- Holds the aft part of a thin plastic sonar dome down on a vehicle's flat back, underwater.
- Datum: the dome's mounting centre on the back's surface. The fixing is centred 170 mm aft of it.
- There the dome is about 245 mm wide inside, narrowing to 235 mm at 190 mm aft. Its walls curve inward as they rise; their exact surface is given by the dome.
- It is joined to the dome by adhesive, 0.15 mm thick.
- Two 4.8 mm tapping screws, 25 mm long, come up through the 12.7 mm skin at 22 mm either side of the centreline.
- An acoustic modem of 70 mm radius stands at the datum.
- Load: a share of about 30 N of drag, plus knocks in handling.
- 12 a year.

The dome's wall is too thin to hold a screw, so it needs a solid bar across its foot. The bar's ends must match a surface that curves in two directions. Printing in PA12 powder gives that shape directly, and a dozen a year would not repay a mould.

I take a bar 40 mm long in the vehicle's direction and 30 mm high, and trim it to the dome's inside less 0.15 mm for the adhesive. Each end then bonds over its full height. The bar's front edge lies 150 mm aft of the datum, 80 mm clear of the modem.

Two blind 3.8 mm pilot holes, 18 mm deep, take the screws. These reach 12.3 mm into the nylon, so they never bottom.

The part in build123d (millimetres):

```python
"""Aft dome cleat."""

import math
from build123d import *

HALF = 300
DOME_WALL = 4
DOME_HEIGHT, DOME_APEX = 314, 22                    # its height, and how far its crown lies forward of the mounting centre, the origin
DOME_TAIL, DOME_FRONT, DOME_HALF = (505, 0.57), (276, 0.12), (158, 0.12)      # reach from the crown at its foot, and the share of it that the lean takes
DOME_LEVELS = (0, 0.08, 0.16, 0.24, 0.32, 0.4, 0.48, 0.56, 0.635, 0.71, 0.78, 0.84, 0.89, 0.93, 0.96, 0.98, 0.992, 0.997)
DOME_CLEATS, DOME_CLEAT, DOME_SCREWS = (-170, 130), (40, 30), 44
SUNK_HEAD = 1.12                                    # radius of an ISO 10642 head, in diameters of its screw
BASE = (Align.CENTER, Align.CENTER, Align.MIN)
SIDES = (1, -1)                                     # port, starboard


def contour(points):
    return Face(Wire.make_polygon([(r, 0, z) for r, z in points]))


def sink(piece, outline, **hole):
    """Cuts a hole at each current place, and notes it on the piece for the drilling programs."""
    for place in Locations(Location()).locations:
        piece.__dict__.setdefault("holes", []).append(dict(hole, at=place.position, along=-Plane(place).z_dir))
    add(Solid.revolve(contour([(0, outline[0][1]), *outline]), 360, Axis.Z), mode=Mode.SUBTRACT)


def drilled(piece, d, depth, blind=False, ream=False, sunk=0, run_out=0):
    """A plain hole; sunk is the size of the ISO 10642 screw whose head lies in it, and the countersink goes on run_out above that head."""
    mouth = [(SUNK_HEAD * sunk + run_out, run_out), (d / 2, d / 2 - SUNK_HEAD * sunk)] if sunk else [(d / 2, 0)]
    sink(piece, [*mouth, (d / 2, -depth), (0, -depth - (0.3 if ream else 0.18) * d * blind)], d=d, depth=depth, blind=blind, ream=ream, sunk=2 * SUNK_HEAD * sunk)


def finished(piece):
    piece.part.holes = getattr(piece, "holes", [])
    return piece.part


UNDER = Rot(180, 0, 0)


def dome_rings(wall=0, count=36):
    """Points round each of the dome's rows; with a wall, those of its inside."""
    rings = []
    for level in DOME_LEVELS:
        tail, front, half = [reach * (1 - lean * level) * math.sqrt(1 - level ** 5) for reach, lean in (DOME_TAIL, DOME_FRONT, DOME_HALF)]
        turns = [2 * math.pi * k / count for k in range(count)]
        across = [math.sin(t) * (1 + (0.5 - 0.3 * level) * math.cos(t)) for t in turns]       # a teardrop, less pointed toward the crown
        rings.append([Vector(DOME_APEX + (front - tail) / 2 + (front + tail) / 2 * math.cos(t), half * y / max(across), level * DOME_HEIGHT) for t, y in zip(turns, across)])
    inner = []
    for below, ring, above in zip(rings[:1] + rings, rings, rings[1:] + rings[-1:]):
        inner.append([])
        for k, point in enumerate(ring):
            legs = [leg for leg in (point - below[k], above[k] - point) if leg.length]
            rise = sum((leg / leg.length ** 2 for leg in legs), Vector())
            spot = point - (ring[(k + 1) % count] - ring[k - 1]).cross(rise).normalized() * wall
            inner[-1].append(spot - rise * (spot.Z / rise.Z) if ring is rings[0] else Vector(spot.X, spot.Y, point.Z - wall) if ring is rings[-1] else spot)
    return inner


def through_rings(rings):
    return Solid.make_loft([Wire([Edge.make_spline(ring, periodic=True, parameters=list(range(len(ring) + 1)))]) for ring in rings])


x = DOME_CLEATS[0]

with BuildPart() as p:
    with Locations((x, 0, 0)):
        Box(DOME_CLEAT[0], 2 * HALF, DOME_CLEAT[1], align=BASE)
    add(through_rings(dome_rings(DOME_WALL + 0.15)), mode=Mode.INTERSECT)
    with Locations(*[Pos(x, s * DOME_SCREWS / 2) * UNDER for s in SIDES]):
        drilled(p, 3.8, 18, blind=True)

result = finished(p)
```
